- A paint sprayer is carried by a steel tube, 25 mm outside and 22 mm inside. The tube's end sits on the flat floor of a socket in the drive housing.
- One M6 × 20 screw comes through that floor, which is 4 mm thick, on the tube's axis. It reaches 16 mm into the tube.
- Wanted: the thread inside the tube that this screw pulls on, fixed there for good.
- Nothing may stand out beyond the tube's end, or the end won't seat.
- Load: 420 N at the grip, 150 mm from the socket's floor. If the tube rocks on its rim, 12.5 mm from the axis, the screw pulls 5 kN.
- The tube is mild steel and is powder coated afterwards.
- 8,000 a year.

The thread has to become part of a mild steel tube, so this is a plain round nut of S235, turned from bar and welded in. It needs no hexagon, because the weld stops it from turning.

The outside is 21.9 mm, which slides into the 22 mm bore with 0.1 mm to spare and stays central for the screw. Both rims are chamfered, so it goes in either way round and the weld has a groove to fill.

It is 8 mm long with M6 right through. At 5 kN the thread shears over about π × 6 × 8 × 0.75 = 113 mm², or 44 MPa, well below what mild steel bears. The length also lets the nut sit 2 mm inside the tube's end, so the bead stays below the seating face while the screw still passes through every turn.

The part in OpenSCAD (millimetres):

```openscad
// Handle nut.

$fn = 96;

// [diameter, height] along the outside and the bore
outside = [[21, 0], [21.9, 0.5], [21.9, 7.5], [21, 8]];
inside = [[6, 8], [6, 0]];

rotate_extrude()
    polygon([for (p = concat(outside, inside)) [p[0] / 2, p[1]]]);
```
